- Tilts a pump module by 0 to 10 degrees in front of a fixed block 57.15 wide. 600 a year.
- Datum: module axis; y up.
- The module sits on a ring 46.8 across and 4 thick, let into the front and held at its rim by #6-32 screws and washers on a 37.2 square. A 3.175 pin at x = -20.8 stops it turning.
- Side plates close on both edges and run past the block; M2.5 screws at y = ±23.57.
- The block's screws, on a 47.14 square, are tightened through this part with a 3.57 mm hex key.
- An adjuster's bush, 5/16-32, at y = 30.3 pushes forwards with 70 N, and far more if the plate snaps back.
- Two springs, 6.35 across, pass through at x = ±15, y = 28.5, and lean as it tilts. Each hooks on a pin 1.59 x 9.5 at the front.
- Two tabs share #4-40 screws at x = ±6.6 on the top edge, at y = 38.7.

The ring's seat and the adjuster's thread set the dose, so they are cut in one set-up, in 6.35 mm 6061 plate. The seat is 47.0 across and 3.9 deep. The ring stands 0.1 proud, so the washers press on it first. A 31.75 bore leaves a ledge 7.6 wide behind it.

At 57.4 wide, the plate holds the side plates about 0.12 mm clear of the block on each side. Four 4.8 mm holes pass the key, whose corners measure 4.1. The M2.5 threads end in these holes, so only about 2.7 mm of each screw holds.

The bush is screwed in, because its load pulls it forwards out of the plate. The spring holes are 7.1 wide and 8.3 high, for the lean. Slots 1.6 deep across them keep the pins in place. The top is gabled to a flat of 20 mm, wide enough for the tabs.

CAD program (FreeCAD, mm):

```python
"""Pump plate."""

import FreeCAD as App
import Part
from FreeCAD import Vector
from math import radians, tan

INCH = 25.4
LEAD = 0.3  # lead-in chamfer of the ring pin's hole
POINT = 118  # drill point
RUN_OUT = 2  # pitches of drilled hole under a blind thread
NO4_D, NO4_PITCH, NO4_DRILL = 2.84, 0.635, 2.25  # #4-40
NO6_D = 3.5  # #6-32
NUT_BUSH_D = 7.94  # 5/16-32
M2_5_D = 2.5
DOWEL_D = INCH / 8
DOWEL_PRESS = DOWEL_D - 0.02
BOLT_SQUARE = 47.14
PLATE_T = 6.35
CREST = 20
ADJUST_Y = 30.3  # axis of the adjuster's bush
SPRING_X, SPRING_Y = 15, 28.5
PLATE_W, PLATE_H, PLATE_TOP = 57.4, 56.4, 38.7
PLATE_BORE, ACCESS_D = 31.75, 4.8
SPRING_HOLE_D, SPRING_SWING = 7.1, 1.2  # oblong, for the spring's lean at full tilt
RING_SQUARE, RING_PIN_X = 37.2, -20.8
TAB_SCREW_X, TAB_THREAD_L = 6.6, 6.1
ANCHOR_SLOT_W = 1.7
ANCHOR_SLOT_L = 9
ANCHOR_SLOT_H = 1.6
RING_D = 46.8
RING_PLAY = 0.2
RING_SEAT = 3.9  # the ring stands proud, so that the spacers bear on it first
DOWN = Vector(0, 0, -1)
SIDES = (-1, 1)


def square(a):
    """The corners of a centred hole pattern."""
    return [(sx * a / 2, sy * a / 2) for sx, sy in ((-1, -1), (1, -1), (1, 1), (-1, 1))]


def gable(width, bottom, shoulder, top):
    """The plate's outline: straight sides up to the shoulder, then slopes to a flat top."""
    return [(-width / 2, bottom), (width / 2, bottom), (width / 2, shoulder), (CREST / 2, top), (-CREST / 2, top), (-width / 2, shoulder)]


def bore(d, depth, at, into=DOWN, lead=0):
    """A flat-bottomed hole from a point into the part, with a lead-in."""
    hole = Part.makeCylinder(d / 2, depth, at, into)
    if lead:
        hole = hole.fuse(Part.makeCone(d / 2 + lead, d / 2, lead, at, into))
    return hole


def drilled(d, depth, at, into=DOWN):
    """A blind hole that ends in the drill's point."""
    point = Part.makeCone(d / 2, 0, d / 2 / tan(radians(POINT / 2)), at + into * depth, into)
    return bore(d, depth, at, into).fuse(point)


def tapped(d, pitch, drill, depth, at, into=DOWN):
    """A blind thread over its tap drill."""
    return drilled(drill, depth + RUN_OUT * pitch, at, into).fuse(bore(d, depth, at, into))


def slot(start, end, width):
    """The face of a slot in XY between the centres of its round ends."""
    r = width / 2
    along = (end - start).normalize() * r
    across = Vector(-along.y, along.x, 0)
    edges = [
        Part.LineSegment(start - across, end - across),
        Part.Arc(end - across, end + along, end + across),
        Part.LineSegment(end + across, start + across),
        Part.Arc(start + across, start - along, start - across),
    ]
    return Part.Face(Part.Wire([e.toShape() for e in edges]))


outline = [Vector(x, y, 0) for x, y in gable(PLATE_W, -PLATE_H / 2, PLATE_H / 2, PLATE_TOP)]
plate = Part.Face(Part.makePolygon(outline + outline[:1])).extrude(Vector(0, 0, PLATE_T))

holes = [
    bore(PLATE_BORE, PLATE_T, Vector(0, 0, PLATE_T)),
    bore(RING_D + RING_PLAY, RING_SEAT, Vector(0, 0, PLATE_T)),
]
for x, y in square(RING_SQUARE):
    holes.append(bore(NO6_D, PLATE_T, Vector(x, y, PLATE_T)))
for x, y in square(BOLT_SQUARE):  # a key reaches the block's screws
    holes.append(bore(ACCESS_D, PLATE_T, Vector(x, y, PLATE_T)))
holes.append(bore(NUT_BUSH_D, PLATE_T, Vector(0, ADJUST_Y, PLATE_T)))
holes.append(bore(DOWEL_PRESS, PLATE_T - RING_SEAT, Vector(RING_PIN_X, 0, 0), Vector(0, 0, 1), LEAD))
for s in SIDES:
    spring = slot(Vector(s * SPRING_X, SPRING_Y - SPRING_SWING, 0), Vector(s * SPRING_X, SPRING_Y, 0), SPRING_HOLE_D)
    holes.append(spring.extrude(Vector(0, 0, PLATE_T)))
for s in SIDES:
    anchor = slot(
        Vector(s * SPRING_X - ANCHOR_SLOT_L / 2, SPRING_Y, PLATE_T),
        Vector(s * SPRING_X + ANCHOR_SLOT_L / 2, SPRING_Y, PLATE_T),
        ANCHOR_SLOT_W,
    )
    holes.append(anchor.extrude(Vector(0, 0, -ANCHOR_SLOT_H)))
for s in SIDES:
    for k in SIDES:  # these end in the key holes
        at = Vector(s * PLATE_W / 2, k * BOLT_SQUARE / 2, PLATE_T / 2)
        holes.append(bore(M2_5_D, (PLATE_W - BOLT_SQUARE) / 2, at, Vector(-s, 0, 0)))
for s in SIDES:
    at = Vector(s * TAB_SCREW_X, PLATE_TOP, PLATE_T / 2)
    holes.append(tapped(NO4_D, NO4_PITCH, NO4_DRILL, TAB_THREAD_L, at, Vector(0, -1, 0)))

for hole in holes:
    plate = plate.cut(hole)

result = plate.removeSplitter()
Part.show(result)
```
